- Pushes chips off a linear module's fixed cover ahead of the moving table, at either end of it.
- Datum: the cover's outer face.
- Table end: 88 wide, from 1 to 10 above the datum, with M3 threads, 7 deep, at −18, 0 and +18 across and 5.5 up.
- A plate lies on the table and runs past its end, so nothing may rise above 10.
- The cover is bare aluminium and must not be scratched if touched.
- Speed up to 500 mm/s; dry, without lubricant.
- 800 a year.

Rubbing contact would wear the cover and add drag, so the cap only runs close. It spans the table's 88 mm and is 9.2 mm high. That puts its top 0.4 mm below the table's and its lower edge 0.4 mm above the cover, where the table itself leaves 1 mm. Chips thicker than the gap are pushed along.

The top needs that room under the plate: the 3.4 mm holes let the cap sit 0.2 mm too high on its screws, and a top level with the table would then hold the plate off it. The 0.4 mm covers the 0.2 mm of play, and 0.1 mm each for the cap's height and the threads' place.

Acetal slides dry and does not scratch aluminium if the cover bows and touches it. At 800 a year, milling from sheet needs no mould.

The cap is 5 mm thick. Three M3 screws keep the long strip flat against the table. Their heads are sunk 3 mm, flush with the face, so the cap adds no more than its own thickness in front. The 2 mm left under the heads is enough for a part that carries no load.

CAD program (CadQuery, mm):

```python
"""Wiper cap. Closes the table's end, and runs close over the cover to push chips off it. It lies on z = 0, and y is the height, with the cover's outer face at y = 45."""

import cadquery as cq

CLEARANCE = {3: 3.4, 4: 4.5, 5: 5.5, 6: 6.6}
COUNTERBORE = {3: 6.0, 4: 7.5, 5: 9.5, 6: 11.0}
CAP_GRIP = 2
MODULE_D = 45
TABLE_W, TABLE_Z = 88, (46, 55)
TABLE_MID = sum(TABLE_Z) / 2
WIPER_T, WIPER_X = 5, (-18, 0, 18)
WIPER_DROP = 0.4  # top below the table's, so that a cap that sits high on its screws can't lift the plate

cap = (
    cq.Workplane("XY", origin=(0, MODULE_D + 0.4, 0))
    .box(TABLE_W, TABLE_Z[1] - WIPER_DROP - MODULE_D - 0.4, WIPER_T, centered=(True, False, False))
    .edges("|Z")
    .fillet(1)
    .faces(">Z")
    .workplane(origin=(0, TABLE_MID, WIPER_T))
    .pushPoints([(x, 0) for x in WIPER_X])
    .cboreHole(CLEARANCE[3], COUNTERBORE[3], WIPER_T - CAP_GRIP)
)

result = cap
```
